A rubber strip wipes the pit floor below a manure robot's blade. This part presses the strip flat against the blade's front.

What it has to fit:
- Strip: 358 mm long and 6 mm thick. Its top edge is 15 mm above the screw line when new.
- Four M6 screws in one row, at 50 and 150 mm either side of the middle.
- The strip's slots run from 3.3 mm below the screw line to 11.3 mm above it. As the rubber wears, the strip is let down 8 mm. The slots must stay covered in both positions.
- The rubber must be free to bend from 15 mm below the screw line.

Allow for 450 N spread evenly along the strip and pulling it off the blade. Manure slides over the part all day, and it is taken off whenever the strip is changed. 300 a year.

The part needs even pressure between screws, little height in the manure's way, and no rust. A flat bar laser-cut from 3 mm stainless 304 does that.

The limits on height agree with each other. The strip's top edge is 15 mm above the screws and the bending line 15 mm below, so the bar is 30 mm high with its holes in the middle. That covers the slots when the strip is new. Let down 8 mm, they reach 11.3 mm below the screw line and are still covered.

The screws are 100 mm apart. With 450/358 = 1.26 N/mm the bar sees 1.26 × 100²/8/45 = 35 MPa between them, so 3 mm is enough.

I make it 354 mm long, 2 mm short of the rubber at each end, so no steel corner stands past the strip. The corners have 2 mm radii and the holes are 6.6 mm.

The model, in build123d:

```python
"""Clamp bar."""

from build123d import *

CLEAR = {3: 3.4, 4: 4.5, 5: 5.5, 6: 6.6, 8: 9, 10: 11}  # ISO 273 medium
WING_Y = 182
WING_T = 6
CLAMP_T = 3
CLAMP_H = 30
STRIP_L, STRIP_BOLTS = 2 * WING_Y - WING_T, [100 * (k - 1.5) for k in range(4)]
length = STRIP_L
bolts = STRIP_BOLTS

with BuildPart() as part:
    with BuildSketch():
        RectangleRounded(length - 4, CLAMP_H, 2)
        with Locations(*[(x, 0) for x in bolts]):
            Circle(CLEAR[6] / 2, mode=Mode.SUBTRACT)
    extrude(amount=CLAMP_T / 2, both=True)

result = part.part
```
